Closes the filler of a drone's spray tank. The operator opens it many times a day, in wet gloves.
- It screws onto a collar with an M105 × 3 outside thread, which runs from 4 to 14.2 mm below the collar's flat rim. The rim is 91 mm inside and 101 mm outside.
- It must be tight when the drone banks and the liquid sloshes, however hard or gently it is done up.
- Air has to follow the liquid out at 10 L/min or more. For that there is a bought duckbill valve that snaps into an 8 mm hole in a 2.2 mm wall and hangs 10 mm below the wall's outer face.
- The valve should stay above the rim, away from the liquid.
- Pesticides, fertiliser, sun.
- 30,000 a year.

Tightness mustn't depend on the operator's hand. The cap therefore has a narrow lip that meets the collar's rim and stops it there. Beside the lip lies a bought O-ring of 92 × 3 mm in a space 2.4 mm high, so it is always squeezed by 19%. The lip is 94 mm across and stretches the ring by 2%, so it stays on when the cap is off. A ring of 94 × 3 mm would lie there loose: it can drop out, and the cap then leaks.

PP withstands the chemicals and moulds cheaply. The thread is cut after moulding, which spares an unscrewing core in the mould. About 3 mm of wall remains outside it.

For wet gloves, 24 ribs stand out round the skirt, making the cap about 122 mm across. The top is 2.5 mm thick and stiffened by six radial ribs, which run to a hollow knob in the middle.

The knob houses the valve. Its top is at 13 mm, so the valve's beak ends 3 mm above the rim, sheltered from the slosh.

CAD program (CadQuery, mm):

```python
"""Tank cap. It screws down until the lip that carries its O-ring meets the collar, z = 0."""

import cadquery as cq

WALL = 2.2
FILLER_D = 105
CAP_D = 110
FILLER_PITCH = 3
FILLER_THREAD = (-3.1, -13.3)
CAP_SKIRT = 15
CAP_GAP = 2.4
VENT_D = 8
VENT_Z = 13


def rect(x0, x1, y0, y1, r):
    centre = ((x0 + x1) / 2, (y0 + y1) / 2)
    return cq.Sketch().push([centre]).rect(x1 - x0, y1 - y0).reset().vertices().fillet(r)


def prism(sketch, z0, z1, draft):
    """The sketch extruded from z0 to z1, narrowing by the draft."""
    return cq.Workplane("XY", origin=(0, 0, z0)).placeSketch(sketch).extrude(z1 - z0, taper=draft)


cast = False

r, neck, core, top, (end, start) = CAP_D / 2, FILLER_D / 2, (FILLER_D - FILLER_PITCH) / 2, CAP_GAP + 2.5, FILLER_THREAD
knob = [(12, top), (10, VENT_Z), (VENT_D / 2, VENT_Z), (VENT_D / 2, VENT_Z - WALL), (8.2, VENT_Z - WALL), (10, CAP_GAP)]
lip = [(45.6, CAP_GAP), (45.7, 0), (46.95, 0), (47, CAP_GAP)]  # it stretches the O-ring, 92 x 3, which so stays on

cap = (
    cq.Workplane("XZ")
    .polyline([(r + 0.7, -CAP_SKIRT), (r + 0.3, top), *knob, *lip, (core - 0.08, CAP_GAP), (core + 0.08, start), (neck + 0.4, start), (neck + 0.5, -CAP_SKIRT)])
    .close()
    .revolve(360, (0, 0), (0, 1))
)
cap = cap.edges(">Z").edges(cq.selectors.RadiusNthSelector(-1)).fillet(1)
cap = cap.edges("%CIRCLE").filter(lambda e: abs(e.radius() - (r + 0.3)) < 0.01).fillet(2)

grip = prism(rect(r - 1, r + 6, -1.5, 1.5, 1), -CAP_SKIRT, 3, 1.5)
for a in range(0, 360, 15):
    cap = cap.union(grip.rotate((0, 0, 0), (0, 0, 1), a))

rib = prism(rect(11, r - 3, -1, 1, 0.6), top - 0.7, 8, 2)
for a in range(0, 360, 60):
    cap = cap.union(rib.rotate((0, 0, 0), (0, 0, 1), a))

if not cast:
    cap = cap.cut(cq.Workplane("XY", origin=(0, 0, start - 1)).circle(FILLER_D / 2).extrude(end - start + 1))

result = cap
```
